Fifteen times a year we need the shaft that joins a belt pulley to the wave generator of a strain wave gear. Along the axis, from the inner end, sit a 3 × 7 × 3 mm bearing at 0 to 3 mm, the wave generator (bore 5) at 9.5 to 18.1, a 5 × 10 × 4 bearing at 18.6 to 22.6, a 0.5 mm shim, and the pulley (bore 5) at 23.1 to 29.4; the inner rings are 4.3 and 6.6 mm across. A 7 mm washer, or on every third shaft a 1.5 mm disc, covers the pulley's bore. Generator and pulley each grip the shaft with two set screws, which take the torque. The outer bearing must fix the shaft endways and the inner one must float, while the belt pulls with 30 N in the plane at 13.9 mm and the shaft turns at up to 2,000 rpm with 0.13 N m.

All the seats lie on one axis and grow from 3 to 5 mm, so this is a turned shaft, in 303 stainless steel.

A 6.5 mm collar, 0.5 mm thick, separates the wave generator from the outer bearing and serves both. On one side a circlip in a 4.8 mm groove holds the generator against it. On the other, an M3 screw in the shaft's end, with the washer or disc under its head, draws pulley, shim and inner ring against it. The shaft ends 0.5 mm inside the pulley's face, so that the screw clamps the pulley and not the shaft.

The collar is too thin for the 1 N m that an M3 screw usually gets. That draws with 1 N m / (0.2 × 3 mm) = 1.7 kN, or 210 MPa of shear round the collar's 5 mm root, where 303 yields at about 140. So tighten this screw to 0.15 N m only, with thread locker, and before the pulley's set screws. Its 250 N then gives 32 MPa of shear and, on a lever of 0.5 mm, 190 MPa of bending, under the yield of about 240.

At the small end the shoulder stands 0.2 mm clear of the bearing, which lets it float. That shoulder is 4.2 mm across, inside the ring's 4.3.

The belt bends the shaft most at the pulley's inner end: 30 N × 9.2 mm = 0.28 N m. On 5 mm with the thread's core hole that is 24 MPa, so the bores can set the diameter.

CAD program (build123d, mm):

```python
"""Input shaft. It lies along z, with its inner end at z = 5.15."""

from functools import cache
from typing import NamedTuple
from build123d import *

PITCH = {2: 0.4, 2.5: 0.45, 3: 0.5, 4: 0.7, 5: 0.8, 12: 1}
CAP = "ISO4762"
BUTTON = "ISO7380"
LEAD = 0.3  # lead-in chamfer of seats, spigots and shaft ends
END_PLAY = 0.2
BEARINGS = {  # bore, outside, width, flange diameter, flange width
    "6706": (30, 37, 4, 0, 0), "6802": (15, 24, 5, 0, 0), "6801": (12, 21, 5, 0, 0), "6701": (12, 18, 4, 0, 0),
    "6800": (10, 19, 5, 0, 0), "683": (3, 7, 3, 0, 0), "MF105": (5, 10, 4, 11.6, 0.8), "F695": (5, 13, 4, 15, 1)}
BIG_GEAR = dict(od=40, width=5, pcd=35, hole=2.9, pd=27.94, boss=17.5, bore=7, boss_pcd=12.5, boss_hole=2.9, cup=17.2, hub=12.5, proud=3.6, shaft=5)  # strain wave set 11
CUP_WALL = 0.012  # of the pitch diameter; a flexspline's boss is seven times as thick
CUP_FLOOR = 1.5
SPLINE_SEAT = CUP_FLOOR + BIG_GEAR["cup"]
SPLINE_TOP = SPLINE_SEAT + BIG_GEAR["width"]
RING_SEAT = CUP_FLOOR + 7 * CUP_WALL * BIG_GEAR["pd"]
RING_T = 4.3
RING_TOP = RING_SEAT + RING_T
COLLAR_D, COLLAR_T, NECK_D = 6.5, 0.5, 4.2  # shoulders for the inner rings of 5 and 3 mm bearings
CAM_TOP = SPLINE_TOP - COLLAR_T
CAM_FOOT = CAM_TOP - BIG_GEAR["width"] - BIG_GEAR["proud"]
CLIP_GROOVE = 4.8
CLIP_WIDTH = 0.7
HUB_TOP = 34.5
DISC_T = 1.5
UP, DOWN, LEFT, RIGHT, FRONT, BACK = (Vector(v) for v in ((0, 0, 1), (0, 0, -1), (-1, 0, 0), (1, 0, 0), (0, -1, 0), (0, 1, 0)))


def facing(origin, way, across=None):
    return Plane(origin=origin, z_dir=way, x_dir=across).location


def carry(frame, point):
    return (frame * Pos(Vector(point))).position


def swing(frame, way):
    return carry(frame, way) - frame.position


def chamfered(corners):
    """Corners (r, z) of a half section; a third number chamfers that corner."""
    out = []
    for before, corner, after in zip(corners[-1:] + corners, corners, corners[1:] + corners[:1]):
        here = Vector(corner[:2])
        out += [here + (Vector(p[:2]) - here).normalized() * corner[2] for p in (before, after)] if len(corner) > 2 else [here]
    return [(p.X, p.Y) for p in out]


def half_section(*corners):
    return Plane.XZ * Face(Wire.make_polygon(chamfered(list(corners))))


class Screws(NamedTuple):
    points: list  # on the joint face
    way: Vector  # toward the heads
    d: float
    length: float
    grip: float  # joint face to the seat of the heads
    kind: str = CAP

    def on(self, frame):
        return self._replace(points=[carry(frame, p) for p in self.points], way=swing(frame, self.way))

    def at(self, height):
        return [Vector(p) + self.way * height for p in self.points]


def holes(points, way, d, depth, kind="drill", through=False, core=0, thread=0, pitch=0, sink=0):
    """Round holes that enter at the points and run against way. A drill leaves its point; a tap and a reamer leave their core hole below them."""
    r, full = d / 2, thread or depth
    mouth = sink / 2 - r if sink else LEAD if kind == "seat" else 0
    wall = [(r + mouth, 0), (r, -mouth)] if mouth else [(r, 0)]
    if through or kind in ("seat", "recess"):
        floor = [(r, -depth), (0, -depth)]
    else:
        floor = ([(r, -full)] if core else []) + [((core or d) / 2, -z) for z in ((full, depth) if core else (depth,))] + [(0, -depth - 0.3 * (core or d))]
    tool = Solid.revolve(Plane.XZ * Face(Wire.make_polygon([(0, 0), *wall, *floor])), 360, Axis.Z)
    with Locations(*[facing(p, way) for p in points]):
        add(tool, mode=Mode.SUBTRACT)


def threaded(points, way, d, depth, through=False, pitch=0):
    pitch = pitch or PITCH[d]
    holes(points, way, d, depth if through else depth + 2 * pitch, "tap", through, d - pitch, depth, pitch)


def tapped(screws, wall=0):
    """The threads of a screwed joint: blind, or through a wall."""
    threaded(screws.points, screws.way, screws.d, wall or round(screws.length - screws.grip + 2 * PITCH[screws.d], 1), bool(wall))


DISC_CENTRE = Screws([(0, 0, HUB_TOP)], UP, 3, 5, DISC_T, BUTTON)


@cache
def make_input_shaft():
    journal, _, width, *_ = BEARINGS["683"]
    r, step, end = BIG_GEAR["shaft"] / 2, RING_TOP + END_PLAY, HUB_TOP - 0.5
    with BuildPart() as shaft:
        revolve(half_section((0, RING_TOP - width), (journal / 2, RING_TOP - width, LEAD), (journal / 2, step), (NECK_D / 2, step), (NECK_D / 2, RING_TOP + 1), (r, RING_TOP + 2),
                             (r, CAM_FOOT - CLIP_WIDTH), (CLIP_GROOVE / 2, CAM_FOOT - CLIP_WIDTH), (CLIP_GROOVE / 2, CAM_FOOT), (r, CAM_FOOT),
                             (r, CAM_TOP), (COLLAR_D / 2, CAM_TOP), (COLLAR_D / 2, SPLINE_TOP), (r, SPLINE_TOP), (r, end, LEAD), (0, end)), Axis.Z)
        tapped(DISC_CENTRE._replace(points=[(0, 0, end)]))
    return shaft.part


result = make_input_shaft()
```
